- Stiffens the corner of a sheet-steel guard that carries a safety scanner out beside a floor robot.
- Datum: the scanner's axis across; the outer face of the guard's front sheet in depth.
- The front sheet is 3 mm thick. Near the corner it is 36 mm tall. At 139 mm it meets a flange at right angles, also 3 mm thick, 36 tall and 56 deep, with a 3 mm inside bend.
- The flange is bolted to the robot by two M8 screws, half-way up. Their heads need tool access from the scanner's side.
- Up to 72 mm from the axis a floor plate already stiffens the guard. Its top lies 9 mm below the front sheet's lower edge near the corner. The scanner's head reaches 36 mm from its axis.
- Load: the robot drives the front sheet's outer edge, 42 mm beyond the axis, into a post with 960 N.
- Wet floor spray. 150 a year.

The push bends the front sheet about its 3 mm thickness. At the flange that is 960 N x 181 mm = 174 N m on a section modulus of 54 mm³, far past yield. The corner needs depth.

A flat 3 mm plate across the corner gives it. It is as deep as the flange, 56 mm, and runs along the front sheet to 40 mm from the axis, so it overlaps the floor plate by 32 mm and clears the scanner's head. Being thin, it can lie along the lower edges, away from the screw heads. Its free edge slopes, as the moment falls toward the scanner.

The worst place is just past the floor plate, where the moment is 960 N x 114 mm = 109 N m. Sheet and gusset form an angle there, which bends about tilted axes. If the gusset's end near the scanner reached only 11 mm from the datum face, it would be 24 mm deep at the worst place, with about 240 MPa at the free edge, just over the 235 MPa yield. So the end reaches 20 mm. That makes it 30 mm deep at the worst place, and brings the stress down to about 170 MPa.

The floor plate also lies 9 mm lower, and the front sheet alone can't join the two. Over the 32 mm of overlap the moment is a pair of forces of at least 3.4 kN, but each half of that strip of sheet gives way at about 1.9 kN. So a steel block 9 mm tall, 32 mm long and 17 mm deep is welded in between, to both plates, with 4 mm cut off its edge at the floor plate's bend. That leaves 13 mm for the seam at each of its ends. With a 2 mm throat these two alone carry the pair at 3.4 kN / (13 mm x 2 mm) = about 130 MPa, where a weld on this steel may bear about 200 MPa. Toward the scanner the block ends flush with the gusset, and toward the flange with the floor plate. At these two edges the block is first ground off by 3 mm, which isn't drawn, so that the seam gets its throat.

The gusset's inner corner is cut off by 4 mm to clear the flange's bend. The gusset is laser cut from the same mild steel as the guard. The block is milled from 20 x 10 mm flat bar of that steel. It is welded under the gusset first, while the torch can reach, and then the two are welded in as one.

CAD program (CadQuery, mm):

```python
"""Guard gusset."""

import cadquery as cq

SHEET = 3
FRAME_X = 212
REAR_SCAN = (-354, 410, 128)  # middle of the rear scanner's guard at its front face and underside

inner = -FRAME_X - REAR_SCAN[0] - SHEET

end = 20  # the gusset's end near the scanner and the block reach so far from the datum face

plate = (
    cq.Workplane("XY")
    .polyline([(40, SHEET), (inner - 4, SHEET), (inner, SHEET + 4), (inner, 56), (inner - 10, 56), (40, end)])
    .close()
    .extrude(SHEET)
    .edges(cq.selectors.NearestToPointSelector((inner - 10, 56, SHEET / 2)))
    .fillet(6)
    .edges(cq.selectors.NearestToPointSelector((40, end, SHEET / 2)))
    .fillet(4)
)

# The block stands on the floor plate, 9 lower, and clears its bend
block = (
    cq.Workplane("YZ", origin=(40, 0, 0))
    .polyline([(SHEET + 4, -9), (end, -9), (end, 0), (SHEET, 0), (SHEET, -5)])
    .close()
    .extrude(72 - 40)
)

result = plate.union(block)
```
